A guide axis needs its top slot closed while a carriage passes through it. The slot is 14 mm wide, in a recess 27 mm wide and 398 mm long, whose floor is the datum. Magnet strips 3 mm wide lie just under the floor at ±11.2 mm and must hold the closure down. The carriage lifts it at ±16.6 mm from its own middle to 4.3 mm, and presses it back at ±29.3 mm to 0.9 mm. Between these it must pass over a bridge 5.8 mm high and under a roof at 7.5 mm. Both ends are clamped over the recess's last 4.6 mm. It runs for 5,000 km in 300 mm strokes, and its share of the push force should stay near 2 N. Annual quantity: 5,000.

The magnets rule out a soft austenitic steel, and the repeated bending asks for a spring. Hard-rolled 301 is both magnetisable and springy. It comes as slit coil with round edges, so the only operation is shearing to length.

The width of 26 mm covers both magnets and leaves 0.5 mm on each side of the recess. Over the carriage the strip forms a free wave of 55 mm radius, 6.9 mm high, which clears the bridge by 1.0 mm and the roof by 0.5 mm.

At 0.1 mm thick, that radius gives 190,000 × 0.1/110 = 173 MPa; I estimate 260 MPa at the contact lines. Over 5,000 km that means nearly 17 million passes, so fatigue is still to be tested. At 0.15 mm the estimated drag would rise from 1.4 to 4.7 N.

The wave takes up 1.6 mm, so the flat blank is 399 mm long and spans 397.4 mm when fitted.

The model, in build123d:

```python
"""Cover strip. A flat spring strip, drawn as the slide bends it."""

from math import cos, radians, sin
from build123d import *

STROKE = 300
SLIDE_X = STROKE / 2
PROFILE_L = 398
STRIP_W, STRIP_T, STRIP_L = 26, 0.1, PROFILE_L - 0.6
LIFT_R, LIFT_ANGLE, LIFT_FLANK = 55, 17, 7
LIFT_SIN, LIFT_COS = sin(radians(LIFT_ANGLE)), cos(radians(LIFT_ANGLE))
LIFT_X, LIFT_H = 2 * LIFT_R * LIFT_SIN + LIFT_FLANK * LIFT_COS, 2 * LIFT_R * (1 - LIFT_COS) + LIFT_FLANK * LIFT_SIN

with BuildPart() as strip:
    with BuildSketch(Plane.XZ):
        with BuildLine():
            for up in (0, STRIP_T):
                crest = CenterArc((SLIDE_X, LIFT_H - LIFT_R), LIFT_R + up, 90 - LIFT_ANGLE, 2 * LIFT_ANGLE)
                for way, top in ((1, crest @ 0), (-1, crest @ 1)):
                    foot = JernArc((SLIDE_X + way * LIFT_X, up), (-way, 0), LIFT_R - up, -way * LIFT_ANGLE)
                    Line(top, foot @ 1)
                    Line(foot @ 0, (way * STRIP_L / 2, up))
            for way in (-1, 1):
                Line((way * STRIP_L / 2, 0), (way * STRIP_L / 2, STRIP_T))
        make_face()
    extrude(amount=STRIP_W / 2, both=True)

result = strip.part
```
